Please design the plate that closes the robot's lower bay and forms the floor of its scanner slot. Its top is 249 mm above the floor. Datum: midway between the drive wheels, x across, y rearward.

From below it meets four uprights with M5 studs (±125, ±183), four suspension posts with M6 threads (±135, ±48) and a rear panel with M4 threads (±35, 212). The posts must keep the position their carriers give them; each pushes sideways with up to 70 N.

On top stands a scanner, 70 across, at (0, −120): three M3 threads on a 27 radius, one toward the rear, and its plug underneath. The shell's ledge lies on top and takes M4 screws at (±199, −70), (±173, −168), (±199, 0), (±199, 30), (±199, 75) and (±104, 220).

A 110 × 40 mast passes freely at (0, 165), and a 32 conduit is held at (80, 200). The shell's inside is 157 from corner centres (±55, ±85), with a 5 radius under its ledge. Sixty a year.

Everything here meets on one level, so a flat plate will do: laser-cut, with no tool to pay for. I take 5 mm aluminium because the shell's screws can then be tapped straight into it, with seven turns of M4. It can be seen through the slot and gets white powder coating.

The outline runs 152 mm from the corner centres, 414 × 474 overall. That keeps its edge inside the 5 mm radius under the ledge, so the ledge lies flat.

The posts get 6.6 mm holes for M6 screws. The 0.3 mm all round lets each post stand where its carrier holds it; the screw's clamping then takes the side force. The mast's opening is 0.8 mm larger on every side, so the mast does not load this plate. The conduit's hole is 32.2, a close fit for gluing. A 25 mm hole under the scanner passes its plug.

CAD program (FreeCAD, mm):

```python
"""Middle plate. z = 0 is its underside, 244 above the floor."""

import math
import FreeCAD as App
import Part
from FreeCAD import Vector

SIDES = (-1, 1)
CLEAR = {3: 3.4, 4: 4.5, 5: 5.5, 6: 6.6}  # clearance holes, ISO 273 medium
CORNER_X, CORNER_Y = 55, 85


def four(x, y, about=(0, 0)):
    return [(about[0] + sx * x, about[1] + sy * y) for sx in SIDES for sy in SIDES]


def mirrored(*points):
    return [(side * x, y) for side in SIDES for x, y in points]


def on_corner(radius, angle, end=-1):
    """A point of the right front (end -1) or right rear (end 1) corner, at an angle from the robot's long axis."""
    return CORNER_X + radius * math.sin(math.radians(angle)), end * (CORNER_Y + radius * math.cos(math.radians(angle)))


LEDGE_SCREW_R = 144
FRONT_LEDGE_SCREWS = mirrored((CORNER_X + LEDGE_SCREW_R, -70), on_corner(LEDGE_SCREW_R, 55))
REAR_LEDGE_SCREWS = mirrored(*[(CORNER_X + LEDGE_SCREW_R, y) for y in (0, 30, 75)], on_corner(LEDGE_SCREW_R, 20, 1))
LEDGE_SCREWS = FRONT_LEDGE_SCREWS + REAR_LEDGE_SCREWS
PLATE_T, PLATE_R = 5, 152
COLUMN_X, COLUMN_Y = 125, 183
COLUMNS = four(COLUMN_X, COLUMN_Y)
DUCT = (80, 200)
DUCT_D = 32
TRACK = 360
TYRE_W = 44
HUB_START = 8
CARRIER_X = TRACK / 2 - HUB_START - TYRE_W / 2
CARRIER_T = 30
GUIDE_Y = 48
GUIDES = four(CARRIER_X - CARRIER_T / 2, GUIDE_Y)
MAST_W = 110
MAST_D = 40
MAST_R = 4
MAST_Y = 165
MAST_PLAY = 0.8
TRUNK_HOLE = 25
SERVICE_Y = 236
SERVICE_SCREW = (35, 24)
SERVICE_SCREWS = mirrored((SERVICE_SCREW[0], SERVICE_Y - SERVICE_SCREW[1]))
SCANNER_Y = -120
SCANNER_SCREW_R = 27
SCANNER_SCREWS = [(SCANNER_SCREW_R * math.sin(math.radians(a)), SCANNER_SCREW_R * math.cos(math.radians(a))) for a in (0, 120, 240)]


def shifted(points, dx=0, dy=0):
    return [(x + dx, y + dy) for x, y in points]


def rounded_box(width, depth, radius, y=0):
    """A box as thick as the plate, centred on (0, y), with rounded upright edges."""
    box = Part.makeBox(width, depth, PLATE_T, Vector(-width / 2, y - depth / 2, 0))
    upright = [e for e in box.Edges if abs(e.CenterOfMass.z - PLATE_T / 2) < 1e-6]
    return box.makeFillet(radius, upright)


def plan(radius):
    return rounded_box(2 * (CORNER_X + radius), 2 * (CORNER_Y + radius), radius)


def circles(points, d):
    return [Part.makeCylinder(d / 2, PLATE_T + 2, Vector(x, y, -1)) for x, y in points]


def mast_opening():
    return rounded_box(MAST_W + 2 * MAST_PLAY, MAST_D + 2 * MAST_PLAY, MAST_R, MAST_Y)


holes = circles(COLUMNS, CLEAR[5])
holes += circles(GUIDES, CLEAR[6])
holes += circles(SERVICE_SCREWS, CLEAR[4])
holes += circles(shifted(SCANNER_SCREWS, dy=SCANNER_Y), CLEAR[3])
holes += circles([(0, SCANNER_Y)], TRUNK_HOLE)
holes += circles([DUCT], DUCT_D + 0.2)
holes += circles(LEDGE_SCREWS, 4)

plate = plan(PLATE_R).cut(mast_opening()).cut(holes)

result = plate
Part.show(result)
```
